Operators look into the discharge end of our chip conveyor through a lid, which I'd like you to design. It keeps hands and splashes away from the belt turning below, and is lifted by hand with 10 N at most.

Two casing walls, outer faces 286 mm either side of the middle, have front edges that fall at 60° for 149 mm. The lid rests on them. Take their upper corner as the datum, and measure along the slope and square to it.

- Hinge barrels, 12 mm thick, are centred 180 mm either side, 13.9 mm up the slope from the corner and 6 mm below the edges' plane.
- A fixed panel closes the opening from 157 mm down the slope.
- Guards 3 mm thick lie on the walls' outer faces, up to 22.8 mm from the sloping edges.
- A switch cam, 6 mm thick, will stand on the outer face.

It opens 195°, back onto two eye bolts. Build rate: 200 a year.

A light cover that shuts on two edges and also closes the sides can be a shallow channel: 2 mm S235, laser cut, with a flange folded down along each side. At about 162 × 615 × 2 mm of sheet it weighs 1.6 kg, so its weight never asks more than half of that at the free edge, 8 N.

The flanges stand 575 mm apart inside, 1.5 mm clear of each wall, because the walls belong to a weldment and won't be exact. They reach 20 mm below the sloping edges. That covers the joint against splashes and fingers, and stops 2.8 mm short of the guards.

The lid is 162 mm long. Its top end is level with the hinge axis, so the barrels lie directly against its underside. Its lower end comes 148 mm down the slope, which leaves 9 mm to the fixed panel.

The flanges' free corners have a 6 mm radius and the outline is broken by 0.4 mm, since people grip it there.

CAD program (build123d, mm):

```python
"""Flip lid."""

import math
from build123d import *

COVER_T = 2  # the lid's sheet
SHEET_BREAK = 0.4  # ground on the open cut edges of pieces that are too large to tumble
CASE_W = 572
HALF = CASE_W / 2
FLIP_L, FLIP_FLANGE, FLIP_PLAY, LID_CORNER = 162, 22, 1.5, 6


def outline(corners):
    """A face through corners (u, v) or (u, v, radius)."""
    points, ends, edges = [Vector(*c[:2]) for c in corners], [], []
    for k, corner in enumerate(corners):
        p, r = points[k], corner[2] if len(corner) > 2 else 0
        back, on = (points[k - 1] - p).normalized(), (points[(k + 1) % len(points)] - p).normalized()
        half = math.radians(back.get_angle(on)) / 2
        ends.append((p + back * r / math.tan(half), p + on * r / math.tan(half)))
        if r:
            edges.append(Edge.make_three_point_arc(ends[-1][0], p + (back + on).normalized() * (r / math.sin(half) - r), ends[-1][1]))
    edges += [Edge.make_line(a[1], b[0]) for a, b in zip(ends, ends[1:] + ends[:1]) if (a[1] - b[0]).length > 1e-6]
    face = Face(Wire(edges))
    return face if face.normal_at().Z > 0 else -face


def folded(path, t, radii=None):
    """The section of a bent strip: one face follows path, the metal lies t to its left (right, if negative). radii: inside, one a bend; one thickness if left out."""
    points = [Vector(*p) for p in path]
    ways = [(b - a).normalized() for a, b in zip(points, points[1:])]
    near, far = [], []
    for p, a, b, r in zip(points, ways[:1] + ways, ways + ways[-1:], [0, *(radii or [abs(t)] * (len(path) - 2)), 0]):
        q = p + Vector(-a.Y - b.Y, a.X + b.X) * (t / (1 + a.dot(b)))
        outside = a.cross(b).Z * t > 0
        near.append((p.X, p.Y, r and r + abs(t) * outside))
        far.append((q.X, q.Y, r and r + abs(t) * (not outside)))
    return outline(near + far[::-1])


def outline_edges(sheet):
    """The edges round both sides of a flat or folded sheet, without those of its holes."""
    meeting = {}
    for face in sheet.faces():
        for edge in face.edges():
            meeting.setdefault(edge, []).append(face)
    sides, edges = list(sheet.faces().sort_by(SortBy.AREA)[-2:]), []
    for face in sides:
        for edge in face.outer_wire().edges():
            other = next(f for f in meeting[edge] if not f.is_same(face))
            if other.normal_at(edge @ 0.5).dot(face.normal_at(edge @ 0.5)) < 0.5:
                edges.append(edge)
            elif other not in sides:
                sides.append(other)
    return edges


def flip_lid_blank():
    """Origin at the top of its underside; y runs down the lid."""
    edge = HALF + FLIP_PLAY
    with BuildPart() as lid:
        with BuildSketch(Plane.XZ):
            add(folded([(-edge, COVER_T - FLIP_FLANGE), (-edge, 0), (edge, 0), (edge, COVER_T - FLIP_FLANGE)], COVER_T))
        extrude(amount=-FLIP_L)
        fillet(lid.edges().filter_by(Axis.X).group_by(Axis.Z)[0], LID_CORNER)
    return lid.part


blank = flip_lid_blank()
seam = math.inf

with BuildPart() as sheet:
    add(blank)
    chamfer([edge for edge in outline_edges(sheet.part) if abs((edge @ 0.5).Y - seam) > SHEET_BREAK], SHEET_BREAK)

result = sheet.part
```
